We need the upper housing of a small servo. It closes the gear space and hangs the servo in its tray. Origin: middle of the servo's underside, x toward the lead, z up, mm.

- Below: a case 36 × 15.2, seam z 16.8, with a spigot 34.32 × 13.52 × 0.9, its corners cut away to 1.69 round the screw axes. Four 1.4 screws rise on 32.8 × 12 to z 22.9.
- Tray: opening 36.5 × 16; four bushes on 43 × 7.5, necks 4.3 × 2, mounting face z 20; length up to 54.
- Output at x 6: bearing 6 × 10 × 2.5, underside z 26.2, 73 N sideways. A 5.96 shaft passes out; horns sweep above z 31.
- Pins: 1.5 at x −2.5 to z 28.4; 1.2 at x −8.8 to z 28.3. Their gears need thrust faces at z 26.25.
- Output wheel: 13.1 across, up to z 23. Its lug (radius 6.3, 30 degrees wide, z 23 to 25.7) must stop 90 degrees either side of +x, at 0.33 N m.
- Label: 7.7 × 11.9, on the roof.

100,000 a year, dry use.

Flanges, bearing seat and stops are in one piece, so the bearing's load goes straight to the tray. PBT-GF30 keeps the seats true in damp air. The tool pulls straight and parts under the flanges.

Walls round the gears are 0.8, which leaves about 0.2 beside the output wheel. The roof is 0.9. Under it hang the bearing housing and two pin bosses, tied by ribs and ending at z 26.25 as thrust faces. Six crush ribs in the seat grip the bearing with 0.03 of bite. The pin holes are blind, with 0.02 of room, so the case slips over pins that already stand.

Two ribs, tied to wall and ceiling, meet the lug at a radius of about 5.7: 0.33/0.0057 = 58 N on 2.55 mm², or 23 MPa.

The flanges are 2 thick and 49 over the tips. Their holes open to the tips through 2.4 throats, so bushes push in from the end. Screw pilots are 1.2, for threads formed by the screws. A rimmed pad takes the label.

The part in FreeCAD (millimetres):

```python
"""Top case."""

import FreeCAD as App
import Part
from FreeCAD import Vector
from math import cos, radians, sqrt, tan

LENGTH, WIDTH, CORNER_R, EDGE_R = 36, 15.2, 1, 0.2
SEAM_Z = 16.8
SEAM_CHAMFER = 0.1
DRAFT = 0.5
WALL = 0.9
RIB = 0.8
ROOM_R = 0.5
GEAR_WALL = 0.8
SHOULDER_WALL = 1
LEAD_IN = 0.3
RELIEF = 0.1
CRUSH, CRUSH_R, CRUSH_COUNT, CRUSH_ROOM = 0.03, 0.3, 6, 0.04  # crush ribs: bite, radius, number in a round seat, and the room between them
SLOPE = tan(radians(DRAFT))
FLANGE_SPAN, FLANGE_Z, FLANGE_T, FLANGE_R, FLANGE_BLEND, BLEND_RUN = 49, 20, 2, 0.8, 0.3, 35
MOUNT_X, MOUNT_Y, MOUNT_D, THROAT, THROAT_R = 43, 7.5, 4.3, 2.4, 0.4
EJECTOR_X, EJECTOR_D, EJECTOR_DEPTH = 19.4, 2.2, 0.1
SHOULDER_Z, SIDE_Z, SIDE_X, STEP_X, STEP_Z = 25.5, 28.7, 9.6, -10.2, 27.8
ROOF_Z, ROOF_H, ROOF_X0, ROOF_X1, ROOF_W, END_BEVEL, SIDE_BEVEL = 29.2, 3.3, -14.3, 13.5, 13.2, 30, 15
PAD_X, PAD_L, PAD_H, PAD_RIM = -7.25, 8.7, 0.4, 0.4
LABEL_SUNK = 0.15
BOSS_D, BOSS_EDGE, BOSS_H, BOSS_FLAT_D, SHAFT_HOLE = 12.2, 0.25, 0.5, 8.6, 6.3
SCREW_X = 32.8
SCREW_Y = 12
SCREW_HOLE, SCREW_PILOT, PILOT_Z0, PILOT_Z1, COLUMN_R = 1.6, 1.2, 19.3, 24.3, 1.65
STAGES = [(0.2, 10, 52, 0.35, 20), (0.3, 10, 32, 0.3, 25), (0.35, 9, 27, 0.25, 25), (0.5, 9, 25, 0.25, 25)]  # 138.7 to 1
CENTRES = [module * (small + large) / 2 for module, small, large, *_ in STAGES]
OUTPUT_X = 6
MIDDLE_X = OUTPUT_X - CENTRES[3]
FAR_X = MIDDLE_X - CENTRES[2]
LONG_PIN_D, LONG_PIN, LONG_PIN_Z, SHORT_PIN_D, SHORT_PIN, SHORT_PIN_Z = 1.5, 13.8, 14.6, 1.2, 10, 18.3
PIN_SNUG = 0.02
ROOF_BOSS_Z = 26.25
END_FLOAT = 0.15
SHAFT_TOP = 34.4
TRAVEL = 180
LUG_ANGLE = 30
STOP_ANGLE = 13
STOP_Z = 23.5
UPPER_BEARING = (6, 10, 2.5)
UPPER_BEARING_Z = 26.2
SEAT_LEDGE = 0.8
ORIGIN = Vector(0, 0, 0)
UP = Vector(0, 0, 1)
OUTPUT = Vector(OUTPUT_X, 0, 0)


def rounded(points, z):
    """A closed wire at height z with right-angled corners (x, y, radius)."""
    arcs = []
    for i, (x, y, r) in enumerate(points):
        last, following = points[i - 1], points[(i + 1) % len(points)]
        corner = Vector(x, y, z)
        back = (Vector(last[0], last[1], z) - corner).normalize()
        ahead = (Vector(following[0], following[1], z) - corner).normalize()
        arcs.append((corner + back * r, corner + (back + ahead) * (r * (1 - sqrt(0.5))), corner + ahead * r))
    edges = []
    for i, arc in enumerate(arcs):
        edges.append(Part.Arc(*arc).toShape())
        edges.append(Part.LineSegment(arc[2], arcs[(i + 1) % len(arcs)][0]).toShape())
    return Part.Wire(edges)


def rounded_rectangle(length, width, r, z, x=0):
    a, b = length / 2, width / 2
    return rounded([(x + a, -b, r), (x + a, b, r), (x - a, b, r), (x - a, -b, r)], z)


def rectangle(length, width, z, x=0):
    a, b = length / 2, width / 2
    return Part.makePolygon([Vector(x + i * a, j * b, z) for i, j in ((1, -1), (1, 1), (-1, 1), (-1, -1), (1, -1))])


def drafted_block(length, width, r, z, height):
    """A rounded block from z, up or down, that narrows by the draft."""
    inset = abs(height) * SLOPE
    return Part.makeLoft([rounded_rectangle(length, width, r, z),
                          rounded_rectangle(length - 2 * inset, width - 2 * inset, r - inset, z + height)], True, True)


def grid(x, y, z):
    """Four points, x and y apart."""
    return [Vector(i * x / 2, j * y / 2, z) for i in (-1, 1) for j in (-1, 1)]


def turned(points):
    """A solid turned round the output axis from its half section."""
    line = [Vector(OUTPUT_X + r, 0, z) for r, z in points]
    return Part.Face(Part.makePolygon(line + line[:1])).revolve(OUTPUT, UP, 360)


def room(z, wall, shrink=0):
    """The inside outline of the case between its walls and screw columns, drawn in by `shrink`."""
    end, side = LENGTH / 2 - wall - shrink, WIDTH / 2 - wall - shrink
    column_x, column_y = SCREW_X / 2 - COLUMN_R - shrink, SCREW_Y / 2 - COLUMN_R - shrink
    quarter = [(end, column_y, ROOM_R - shrink), (column_x, column_y, COLUMN_R + shrink), (column_x, side, ROOM_R - shrink)]
    half = quarter + [(-x, y, r) for x, y, r in reversed(quarter)]
    return rounded(half + [(-x, -y, r) for x, y, r in half], z)


def roof_section(z, inset=0):
    """The bevelled roof block at height z, `inset` inside its faces."""
    ends, sides = ((ROOF_Z - z) * tan(radians(bevel)) - inset / cos(radians(bevel)) for bevel in (END_BEVEL, SIDE_BEVEL))
    return rectangle(ROOF_X1 - ROOF_X0 + 2 * ends, ROOF_W + 2 * sides, z, (ROOF_X0 + ROOF_X1) / 2)


def above_shoulders(drop=0):
    """What is cut away above the sloping shoulders, lowered by `drop`."""
    end, past = LENGTH / 2, FLANGE_SPAN / 2
    line = [(-past, SHOULDER_Z), (-end, SHOULDER_Z), (STEP_X, STEP_Z), (-SIDE_X, SIDE_Z), (SIDE_X, SIDE_Z), (end, SHOULDER_Z), (past, SHOULDER_Z)]
    points = [Vector(x, -WIDTH, z - drop) for x, z in line] + [Vector(past, -WIDTH, SHAFT_TOP), Vector(-past, -WIDTH, SHAFT_TOP)]
    return Part.Face(Part.makePolygon(points + points[:1])).extrude(Vector(0, 2 * WIDTH, 0))


def crush_rib(length, base):
    """A round rib that stands on `base`. Its lower end tapers, to lead in."""
    tip = Part.makeCone(CRUSH_R / 2, CRUSH_R, LEAD_IN, base)
    return tip.fuse(Part.makeCylinder(CRUSH_R, length - LEAD_IN, base + UP * LEAD_IN))


def flange_blend():
    """The blend between the top of a flange and the end wall; it runs out round the wall's corners."""
    wall_x, top, straight = LENGTH / 2 - (FLANGE_T + 2 * FLANGE_BLEND) * SLOPE, FLANGE_Z + FLANGE_T, WIDTH / 2 - CORNER_R
    r = FLANGE_BLEND
    middle = r * (1 - sqrt(0.5))
    points = [Vector(wall_x + x, -straight, top + z) for x, z in ((0, r), (-r, r), (-r, -r), (r, -r), (r, 0))]
    arc = Part.Arc(points[-1], Vector(wall_x + middle, -straight, top + middle), points[0]).toShape()
    section = Part.Face(Part.Wire(Part.makePolygon(points).Edges + [arc]))
    run_out = section.revolve(Vector(LENGTH / 2 - CORNER_R, -straight, 0), Vector(0, 0, -1), BLEND_RUN)
    blend = section.extrude(Vector(0, 2 * straight, 0))
    return blend.fuse([run_out, run_out.mirror(ORIGIN, Vector(0, 1, 0))])


def top_case_skin():
    """The solid outside of the top case."""
    roof = Part.makeLoft([roof_section(ROOF_Z - ROOF_H), roof_section(ROOF_Z)], True)
    roof = roof.makeFillet(EDGE_R, [e for e in roof.Edges if e.BoundBox.ZMax > ROOF_Z - EDGE_R])
    # label pad, with a rim round the label
    pad = Part.makeLoft([rectangle(PAD_L, ROOF_W + 2 * (ROOF_Z - z) * tan(radians(SIDE_BEVEL)), z, PAD_X)
                         for z in (ROOF_Z - PAD_H, ROOF_Z + PAD_H)], True)
    label = Part.Face(rounded_rectangle(PAD_L - 2 * PAD_RIM, ROOF_W - 2 * PAD_RIM - 2 * PAD_H * tan(radians(SIDE_BEVEL)),
                                        EDGE_R, ROOF_Z + PAD_H, PAD_X))
    roof = roof.fuse(pad).removeSplitter().cut(label.extrude(Vector(0, 0, -LABEL_SUNK)))
    # shaft boss
    boss = turned([(0, ROOF_Z), (BOSS_D / 2, ROOF_Z), ((BOSS_D - EDGE_R) / 2, ROOF_Z + BOSS_EDGE),
                   (BOSS_FLAT_D / 2, ROOF_Z + BOSS_H), (0, ROOF_Z + BOSS_H)])
    boss = boss.makeFillet(EDGE_R, [e for e in boss.Edges if abs(e.CenterOfMass.z - ROOF_Z - BOSS_EDGE) < 1e-3])
    roof = roof.fuse(boss).removeSplitter()

    flanges = drafted_block(FLANGE_SPAN, WIDTH, FLANGE_R, FLANGE_Z, FLANGE_T)
    flanges = flanges.makeFillet(EDGE_R, [e for e in flanges.Edges if e.BoundBox.ZMin > FLANGE_Z + FLANGE_T / 2])
    slots = []  # four mounting holes, open to the tips
    for y in (-MOUNT_Y / 2, MOUNT_Y / 2):
        slot = Part.makeCylinder(MOUNT_D / 2, FLANGE_T, Vector(MOUNT_X / 2, y, FLANGE_Z))
        throat = Part.makeBox(FLANGE_SPAN - MOUNT_X, THROAT, FLANGE_T, Vector(MOUNT_X / 2, y - THROAT / 2, FLANGE_Z))
        slot = slot.fuse(throat).removeSplitter()
        slot = slot.makeFillet(THROAT_R, [e for e in slot.Edges
                                          if MOUNT_X / 2 < e.CenterOfMass.x < FLANGE_SPAN / 2 and e.BoundBox.ZLength > FLANGE_T / 2])
        slots += [slot, slot.rotated(ORIGIN, UP, 180)]
    flanges = flanges.cut(slots)

    skin = drafted_block(LENGTH, WIDTH, CORNER_R, FLANGE_Z, ROOF_Z - FLANGE_Z).cut(above_shoulders())
    skin = skin.makeFillet(EDGE_R, [e for e in skin.Edges if e.BoundBox.ZMin > STOP_Z
                                    and (abs(e.CenterOfMass.y) > ROOF_W / 2 or abs(e.CenterOfMass.x) > ROOF_X1)])
    skirt = drafted_block(LENGTH, WIDTH, CORNER_R, FLANGE_Z, SEAM_Z - FLANGE_Z)
    skirt = skirt.makeChamfer(SEAM_CHAMFER, [e for e in skirt.Edges if e.BoundBox.ZMax < SEAM_Z + SEAM_CHAMFER])
    skin = skin.fuse(skirt).removeSplitter()
    skin = skin.fuse([flanges, roof]).removeSplitter()
    blend = flange_blend()
    return skin.fuse([blend, blend.rotated(ORIGIN, UP, 180)]).removeSplitter()


seat_r, seat_top, ceiling_z = UPPER_BEARING[1] / 2 + CRUSH_ROOM, UPPER_BEARING_Z + UPPER_BEARING[2] + END_FLOAT, ROOF_Z - WALL
# the ceiling follows the shoulders and the roof block
ceiling = above_shoulders(SHOULDER_WALL).cut(Part.makeLoft([roof_section(STOP_Z, WALL), roof_section(ceiling_z, WALL)], True))
gear_room = Part.makeLoft([room(SEAM_Z, GEAR_WALL), room(ROOF_Z, GEAR_WALL, (ROOF_Z - SEAM_Z) * SLOPE)], True, True)
gear_room = gear_room.cut(ceiling)
# end stops for the lug of the output gear, tied to wall and ceiling
stop = (TRAVEL + LUG_ANGLE) / 2
stop_base = Vector(OUTPUT_X, 0, STOP_Z)
for start in (stop, -stop - STOP_ANGLE):
    sector = Part.makeCylinder(WIDTH, ROOF_Z - STOP_Z, stop_base, UP, STOP_ANGLE)
    sector = sector.cut(Part.makeCylinder(seat_r + RELIEF, ROOF_Z - STOP_Z, stop_base))
    gear_room = gear_room.cut(sector.rotated(stop_base, UP, start))

case = top_case_skin().cut(gear_room)
# bearing housing, pin bosses and the ribs that tie them
bosses = [Part.makeCylinder(r + RIB, ceiling_z - ROOF_BOSS_Z, Vector(x, 0, ROOF_BOSS_Z))
          for x, r in ((OUTPUT_X, seat_r), (MIDDLE_X, LONG_PIN_D / 2), (FAR_X, SHORT_PIN_D / 2))]
rib_z = ROOF_BOSS_Z + LEAD_IN
rib_w = WIDTH - 2 * GEAR_WALL
ribs = [Part.makeBox(OUTPUT_X - FAR_X, RIB, ceiling_z - rib_z, Vector(FAR_X, -RIB / 2, rib_z)),
        Part.makeBox(RIB, rib_w, ceiling_z - rib_z, Vector(MIDDLE_X - RIB / 2, -rib_w / 2, rib_z))]
case = case.fuse(bosses).removeSplitter()
case = case.fuse(ribs).removeSplitter()
# bearing seat, with a lead-in, a relief over the inner ring and crush ribs
case = case.cut(turned([(0, ROOF_BOSS_Z), (seat_r + LEAD_IN, ROOF_BOSS_Z), (seat_r, ROOF_BOSS_Z + LEAD_IN), (seat_r, seat_top), (seat_r - SEAT_LEDGE, seat_top),
                        (seat_r - SEAT_LEDGE, seat_top + RELIEF), (SHAFT_HOLE / 2, seat_top + RELIEF), (SHAFT_HOLE / 2, SHAFT_TOP), (0, SHAFT_TOP)]))
crush = crush_rib(seat_top - ROOF_BOSS_Z - LEAD_IN, Vector(OUTPUT_X + UPPER_BEARING[1] / 2 - CRUSH + CRUSH_R, 0, ROOF_BOSS_Z + LEAD_IN))
case = case.fuse([crush.rotated(OUTPUT, UP, i * 360 / CRUSH_COUNT) for i in range(CRUSH_COUNT)]).removeSplitter()
# blind holes for the gear pins
for x, bore, pin_top in ((MIDDLE_X, LONG_PIN_D + PIN_SNUG, LONG_PIN_Z + LONG_PIN), (FAR_X, SHORT_PIN_D + PIN_SNUG, SHORT_PIN_Z + SHORT_PIN)):
    base = Vector(x, 0, ROOF_BOSS_Z)
    case = case.cut(Part.makeCylinder(bore / 2, pin_top + END_FLOAT - ROOF_BOSS_Z, base))
    case = case.cut(Part.makeCone(bore / 2 + LEAD_IN, bore / 2, LEAD_IN, base))
# stepped pilot holes for the case screws
case = case.cut([Part.makeCylinder(SCREW_HOLE / 2, PILOT_Z0 - SEAM_Z, p) for p in grid(SCREW_X, SCREW_Y, SEAM_Z)])
case = case.cut([Part.makeCylinder(SCREW_PILOT / 2, PILOT_Z1 - SEAM_Z, p) for p in grid(SCREW_X, SCREW_Y, SEAM_Z)])
case = case.cut([Part.makeCone(SCREW_HOLE / 2, SCREW_PILOT / 2, LEAD_IN, p) for p in grid(SCREW_X, SCREW_Y, PILOT_Z0)])
# ejector marks under the flanges
case = case.cut([Part.makeCylinder(EJECTOR_D / 2, EJECTOR_DEPTH, Vector(x, 0, FLANGE_Z)) for x in (-EJECTOR_X, EJECTOR_X)])

result = case.removeSplitter()
Part.show(result)
```
